A colour and depth camera looks out of a hotel delivery robot's head, 35 degrees downward, and needs a window that keeps out fingers, dust and cleaning spray.
- The window lies on the outside of a flat facet, at least 90 mm wide and 22 mm high.
- The opening in the facet is 72 mm wide and 13.4 mm high, measured along the facet, with its centre on the facet's centre.
- Three lenses, 5 mm across, sit 27 mm apart and 3.1 mm behind the facet's outer face. They see 87 degrees across and 58 degrees up and down, in visible colour.
- No screw may show, and the joint has to close all round.
- It is wiped daily and sometimes poked.
- 3,000 are needed a year.

Colour vision needs a water-clear pane, and poking rules out glass this thin, so it is polycarbonate. Moulding between polished faces gives clear surfaces and finished round corners in one step. The gate sits on the rim, away from the lenses.

Bare polycarbonate is soft, and daily wiping would scratch it until the camera's picture turns hazy. So the outer face is sprayed after moulding with a clear, scratch-resistant acrylic hard coat, of a grade that withstands the cleaning spray, and cured under ultraviolet light. The coat is only about 0.01 mm thick, so the pane's sizes stay as they are. It costs a second step, in clean air, because dust under the coat would show in the picture. The inner face is masked and stays bare for the tape.

The pane is 78 x 18 mm. That leaves 3 mm beside the opening and 2.3 mm above and below it for double-sided tape, which holds the pane without screws and closes the joint. It still lies wholly on the 22 mm flat.

It is 1.2 mm thick and plane on both sides, so it doesn't bend the picture as a curved pane would. The corners have a 7 mm radius, which leaves no sharp point for a cloth to catch and lift.

The part in FreeCAD (millimetres):

```python
"""Pod window."""

import FreeCAD as App
import Part
from FreeCAD import Vector

POD_WINDOW = (78, 18)
POD_WINDOW_T = 1.2

w, h = POD_WINDOW
part = Part.makeBox(w, h, POD_WINDOW_T, Vector(-w / 2, -h / 2, -POD_WINDOW_T))  # the outer face, at z = 0, is hard-coated; the inner one stays bare for the tape
corners = [e for e in part.Edges if abs(e.CenterOfMass.z + POD_WINDOW_T / 2) < 1e-6]
part = part.makeFillet(7, corners)

result = part
Part.show(result)
```
